A 2.8 kg drone stands on four identical legs, and they are its only landing springs. It must survive a level drop of 100 mm onto a hard floor, both in dry winter air and at normal room humidity.

With the craft upright and its legs not yet loaded, measure heights from the floor. The lower edge of its duct is at 162 mm. The leg enters a socket 9.6 mm wide there, on an upright line 177.5 mm from the craft's axis, and may reach up to 196 mm. It is held at two heights: a 2 mm cross screw at 173 mm, and a band round it at 129 mm. Below the band it is free.

Steering vanes inside the ring of legs come down to 73 mm and must never touch the floor. Nothing may reach further than 350 mm from the axis. The right and left feet are wound with rubber tape, 0.5 mm thick underneath, so the bare leg ends 0.5 mm above the floor. The foot should slide outward without catching. We need 12 a year.

The leg has to give a long way and come back, so I use nylon 6 tube, 9 mm outside with a 2 mm wall. It is cut, heated, laid round a former and cooled there.

Below the band it bends outward at a radius of 140 mm through 38°, then at 65 mm through 97°. It touches the floor 81 mm outside its upright part, and that lever makes it a spring. The end turns up at 45° with a 12 mm toe, so it slides without catching.

For the 100 mm drop I estimate 33 mm of travel and 55 MPa when dry, against a yield of 80. At room humidity it is 56 mm and 41 MPa against 45. That leaves 17 mm under the vanes but little stress in hand, so it needs a drop test. Those stresses count on friction at the foot, which eases the bending. If the foot slides freely, the peak of about 38 N on each leg, at the 81 mm lever, gives 48 MPa at room humidity: over the yield, so the leg may stay bent. It then also gives more than 56 mm, which leaves less than 17 mm under the vanes. The test must therefore be done at room humidity, with the tape on, and on a slick floor too, and must show that the vanes stay clear of the floor.

The only hole is 2.4 mm, 23 mm from the top, where the tube hardly bends. At the band, where the moment peaks, the wall stays whole.

The part in build123d (millimetres):

```python
"""Leg. The origin is the middle of its top end, 196 mm above the floor; x points outward from the craft's axis."""

import math
from build123d import *

EXIT_Z = 162  # exit edge of the duct
M2_HOLE = 2.4
STATION_SCREW = 11  # height of the cross screw above the duct's lower edge
LEG_SCREW = STATION_SCREW
LEG_D, LEG_WALL = 9, 2
LEG_X, LEG_TOP = 177.5, 34
KNEE_R, KNEE_ANGLE = 140, 38
FOOT_R, FOOT_ANGLE = 65, 97
TOE_L = 12
WRAP_T = 0.5  # rubber tape under the foot
KNEE_DROP = (KNEE_R - FOOT_R) * math.sin(math.radians(KNEE_ANGLE)) + FOOT_R
SHIN_L = EXIT_Z + LEG_TOP - KNEE_DROP - LEG_D / 2 - WRAP_T
FOOT_X = LEG_X + KNEE_R - (KNEE_R - FOOT_R) * math.cos(math.radians(KNEE_ANGLE))

with BuildPart() as leg:
    with BuildLine(Plane.XZ) as path:
        Line((0, 0), (0, -SHIN_L))
        knee = CenterArc((KNEE_R, -SHIN_L), KNEE_R, 180, KNEE_ANGLE)
        foot = CenterArc((FOOT_X - LEG_X, FOOT_R - KNEE_DROP - SHIN_L), FOOT_R, 180 + KNEE_ANGLE, FOOT_ANGLE)
        Line(foot @ 1, foot @ 1 + (foot % 1) * TOE_L)
    with BuildSketch():
        Circle(LEG_D / 2)
        Circle(LEG_D / 2 - LEG_WALL, mode=Mode.SUBTRACT)
    sweep(path=path.wire())
    with BuildSketch(Plane.YZ):
        with Locations((0, LEG_SCREW - LEG_TOP)):
            Circle(M2_HOLE / 2)
    extrude(amount=LEG_D, both=True, mode=Mode.SUBTRACT)

result = leg.part
```
